- Connects three 500 kcmil cables, about 20.6 mm across bare, to one pole of an 800 A breaker. A fourth lug does the same on the board's neutral bar.
- Datum: the axis of the fixing bolt, on the face of the conductor beneath.
- Conductor in the breaker: copper, 44.45 mm wide, reaching 49 mm from the axis toward the cables.
- Fixing: an M10 bolt from behind. It enters the lug by 15.5 mm in the breaker and by 22.7 mm on the neutral bar.
- Room in the breaker: a moulded pocket 56 mm wide and 104 mm high, from 19 mm behind the axis to 53 mm in front, open toward the cables.
- Cables are clamped with tools from the front only.
- 800 A continuous in a 40 °C room.
- 16,000 a year.

Three 22 mm bores side by side need 66 mm before any walls, and the pocket is 56 mm wide. So I stack them in two tiers: two bores low in front, and one higher and further back.

The steps are the same right across the width, so the shape can be extruded in 6061-T6 and sawn to 54 mm. It is then drilled, tapped and tinned, as bare aluminium would oxidise in the joint with copper.

- **Lower pair:** 26 mm apart, with 4 mm of metal between the bores and 3 mm outside them.
- **Upper bore:** its underside is 5 mm above the lower tier, so its cable passes over. The lower cables must be clamped first.
- **Clamping screws:** M20, with 17 mm of thread above each bore.
- **Fixing thread:** 27 mm deep, because the bolt enters 22.7 mm on the neutral bar.
- **Foot:** 63.5 mm long and flat on the conductor. Less the bolt hole, the joint carries 800/(63.5 × 44.45 − 95) = 0.29 A/mm².

The part in CadQuery (millimetres):

```python
"""Large lug. For three cables to 500 kcmil, in two tiers, at 800 A."""

import cadquery as cq

SIDES = (-1, 1)
LUG_TIER = 31.75
LUG_THREAD = 27

length, width, height = 2 * LUG_TIER, 54, 88
bore = 22
wire_screw = 20
lug_bolt = 10

# Each cable bore of a lug: x and y of its screw, height of the bore, and of the lug above it.
pair = [s * (width / 4 - 0.5) for s in SIDES]
wire_ways = [(length / 2, y, 16, height / 2) for y in pair] + [(0, 0, 60, height)]

lug = (
    cq.Workplane("XY")
    .box(LUG_TIER, width, height, centered=(True, True, False))
    .union(
        cq.Workplane("XY", origin=(length / 2, 0, 0))
        .box(LUG_TIER, width, height / 2, centered=(True, True, False))
    )
)

for x, y, z, top in wire_ways:
    lug = lug.cut(
        cq.Workplane("YZ", origin=(x, y, z)).circle(bore / 2).extrude(LUG_TIER / 2, both=True)
    )
    lug = lug.cut(
        cq.Workplane("XY", origin=(x, y, z)).circle(wire_screw / 2).extrude(top - z)
    )

lug = lug.cut(cq.Workplane("XY").circle(lug_bolt / 2).extrude(LUG_THREAD))

result = lug
```
